A spinning laser scanner sticks out of a robot's top. It needs a fixed guard that carries a cap above it and hides as little of its view as possible.

Datum: scanner's axis; z from the floor. The head is 52.8 mm across, reaches z 92.5 and turns at 300 rpm. It looks out between z 82.2 and 88.2, through two 6 mm openings that face the same way, 11 mm either side of its axis: one for the laser, one for the line sensor. Its body below is flat at z 73.8. The robot's deck has a 66.4 mm hole and, round it, a recess 73 mm across with its roof at z 75.5. Four 6.4 mm screw bosses pass down at (±28.6, ±28.6), in 12 mm recesses. The lid's top is at z 80.

The cap, 62 mm across, has its lower edge at z 88.5. Inside its skirt it is 58.3 mm wide and 4.7 mm deep.

The robot can wedge itself under furniture and push with 30 N against the middle of the cap, z 92. The guard is visible. We make 30,000 robots a year with one each.

The guard is a ring with four posts, moulded in ABS, which paints and glues well.

Its flange, 72 mm across and 1.7 mm thick, fills the gap between the scanner's body and the deck's recess and is clamped there. Four ears with 6.7 mm holes fit round the screw bosses and stop it from turning. The ring is 66 mm across and ends at z 82, just under the scanner's view.

Only the posts cross the view. Each is about 2.4 mm wide there and 3.8 mm deep, at about 29 mm radius. Laser and sensor look out beside the axis, so they meet a post aslant, and one after the other: it stands in the middle of each one's line from 18.5 to 26.2 degrees off the head's heading, nearly 8 degrees. All four hide about 31 of 360 degrees from the laser, and shade the sensor over another 31. They stay 0.8 mm clear of the head.

At z 88.5 each post steps in to a peg of 1.6 x 2 mm that enters the cap's skirt and is glued. The pegs are the weakest place. A quarter of 30 N, 3.5 mm above their root, is 26 N mm. A push from straight ahead meets all four diagonally, so 18.6 N mm acts each way: 18.6 / 0.85 + 18.6 / 1.07 = 39 MPa. ABS yields near 40 MPa. The margin is only what the glued skirt takes off the pegs, so this needs a push test.

The model, in CadQuery:

```python
"""Turret guard."""

import math
import cadquery as cq

DRAFT = 0.6
BOSS = 6.4
DECK_Z = 75.5
TURRET_R, TURRET_RING, TURRET_TOP, CAP_Z, POST_R = 31, 33, 95, 88.5, 29
LIDAR_Z = (65, 73.8)


def polar(r, angle, x=0, y=0):
    return x + r * math.cos(math.radians(angle)), y + r * math.sin(math.radians(angle))


def hull(plane, a, ra, b, rb):
    """Two circles and their outer tangents."""
    way = math.degrees(math.atan2(b[1] - a[1], b[0] - a[0]))
    side = math.degrees(math.acos((ra - rb) / math.dist(a, b)))
    return (
        plane.moveTo(*polar(ra, way + side, *a))
        .threePointArc(polar(ra, way + 180, *a), polar(ra, way - side, *a))
        .lineTo(*polar(rb, way - side, *b))
        .threePointArc(polar(rb, way, *b), polar(rb, way + side, *b))
        .close()
    )


def posts(u0, u1, width, start, end):
    """Four drafted posts on the diagonals, from radius u0 to u1."""
    return (
        cq.Workplane("XY", origin=(0, 0, start))
        .polarArray((u0 + u1) / 2, 45, 360, 4)
        .rect(u1 - u0, width)
        .extrude(end - start, taper=DRAFT)
    )


ears = [(x, y) for x in (-28.6, 28.6) for y in (-28.6, 28.6)]

guard = (
    cq.Workplane("XZ")
    .polyline([
        (30.5, LIDAR_Z[1]), (36, LIDAR_Z[1]), (36, DECK_Z), (TURRET_RING, DECK_Z),
        (TURRET_RING - 0.1, 80.8), (31.6, 82), (30.6, 82),
    ])
    .close()
    .revolve(360, (0, 0, 0), (0, 1, 0))
)

base = cq.Workplane("XY", origin=(0, 0, LIDAR_Z[1]))
for x, y in ears:
    guard = guard.union(hull(base, (0.85 * x, 0.85 * y), 3.4, (x, y), 5.4).extrude(DECK_Z - LIDAR_Z[1]))
guard = guard.cut(base.pushPoints(ears).circle((BOSS + 0.3) / 2).extrude(DECK_Z - LIDAR_Z[1]))

guard = guard.union(posts(POST_R - 1.8, TURRET_R + 0.2, 2.6, LIDAR_Z[1], CAP_Z))
guard = guard.union(posts(POST_R - 1.5, POST_R + 0.1, 2, CAP_Z, TURRET_TOP - 1.85))

result = guard
```
